In a robot's wrist a small servo motor drives a strain wave gear unit directly, and their axes must agree closely: the coupling takes up only a few hundredths of a millimetre. Design the piece that carries both. From the wrist body's end face, the motor's flange lies 12 mm inside, in a 56 mm bore, and the gear unit's flange 5 mm outside. The motor has a 30 mm pilot, 3 mm high, two M4 holes on 46 mm and an 8 mm shaft. The gear unit has a 54 mm spigot, 2.5 mm long, a 72 mm flange and eight M3 holes on 64 mm, whose screws go on into the body. Its grease must not reach the motor. Peak output torque is 18 N m. 300 a year.

If the motor sat in the wrist body and the gear unit on it, the errors of two pieces would add up. So one turned piece of 6061 holds both pilots. Its 54 mm and 30 mm seats are fine-bored to H6 in one set-up and agree within 0.012 mm.

A hub of 55.96 mm diameter and 12 mm height goes into the body. A flange of 72 mm diameter and 5 mm thickness lies between body and gear unit, and the eight M3 screws pass through it, so one set of screws clamps all three.

The 30 mm bore runs through to the gear unit's side. That suits an 8 × 30 × 7 shaft seal, pressed in from below, so one diameter serves both motor pilot and seal, with 4 mm between them. The motor's two M4 threads are blind and leave nearly 4 mm of floor, so grease can't creep up them.

CAD program (CadQuery, mm):

```python
"""J6 adapter. It carries both the motor and the reducer, in two seats that are fine-bored in one set-up.

The wrist body's end face lies at z = -70; the motor stands above the adapter, and the reducer hangs below it."""

import cadquery as cq

LEAD_IN = 0.5
FIT = 0.04
WRIST_Z = -70
J6_MOTOR_Z = -58
ADAPTER, ADAPTER_THICK = 72, 5
ADAPTER_HUB = 56

MOTOR_PILOT = 30
PILOT_LEAD_IN = 0.3
REDUCER_SPIGOT = 54

MOTOR_PITCH, MOTOR_COUNT = 46, 2
MOTOR_THREAD, MOTOR_DRILL = 4, 3.3
TAP_DEPTH, DRILL_DEPTH = 8.4, 10.3
CASE_PITCH, CASE_COUNT, CASE_CLEAR = 64, 8, 3.4

ADAPTER_UNDER = WRIST_Z - ADAPTER_THICK
ADAPTER_FLOOR = WRIST_Z - 2
HUB_RADIUS = ADAPTER_HUB / 2 - FIT / 2
ADAPTER_PROFILE = [
    (REDUCER_SPIGOT / 2 + LEAD_IN, ADAPTER_UNDER),
    (ADAPTER / 2, ADAPTER_UNDER),
    (ADAPTER / 2, WRIST_Z),
    (HUB_RADIUS, WRIST_Z),
    (HUB_RADIUS, J6_MOTOR_Z - LEAD_IN),
    (HUB_RADIUS - LEAD_IN, J6_MOTOR_Z),
    (MOTOR_PILOT / 2 + PILOT_LEAD_IN, J6_MOTOR_Z),
    (MOTOR_PILOT / 2, J6_MOTOR_Z - PILOT_LEAD_IN),
    (MOTOR_PILOT / 2, ADAPTER_FLOOR + LEAD_IN),
    (MOTOR_PILOT / 2 + LEAD_IN, ADAPTER_FLOOR),
    (REDUCER_SPIGOT / 2, ADAPTER_FLOOR),
    (REDUCER_SPIGOT / 2, ADAPTER_UNDER + LEAD_IN),
]

adapter = (
    cq.Workplane("XZ")
    .polyline(ADAPTER_PROFILE)
    .close()
    .revolve(360, (0, 0, 0), (0, 1, 0))
)

# J6 motor screws
motor_face = cq.Workplane("XY", origin=(0, 0, J6_MOTOR_Z))
adapter = (
    adapter.copyWorkplane(motor_face)
    .polarArray(MOTOR_PITCH / 2, 45, 360, MOTOR_COUNT)
    .hole(MOTOR_THREAD, TAP_DEPTH)
    .copyWorkplane(motor_face)
    .polarArray(MOTOR_PITCH / 2, 45, 360, MOTOR_COUNT)
    .hole(MOTOR_DRILL, DRILL_DEPTH)
)

# J6 case screws
adapter = (
    adapter.copyWorkplane(cq.Workplane("XY", origin=(0, 0, WRIST_Z)))
    .polarArray(CASE_PITCH / 2, 22.5, 360, CASE_COUNT)
    .hole(CASE_CLEAR)
)

result = adapter
```
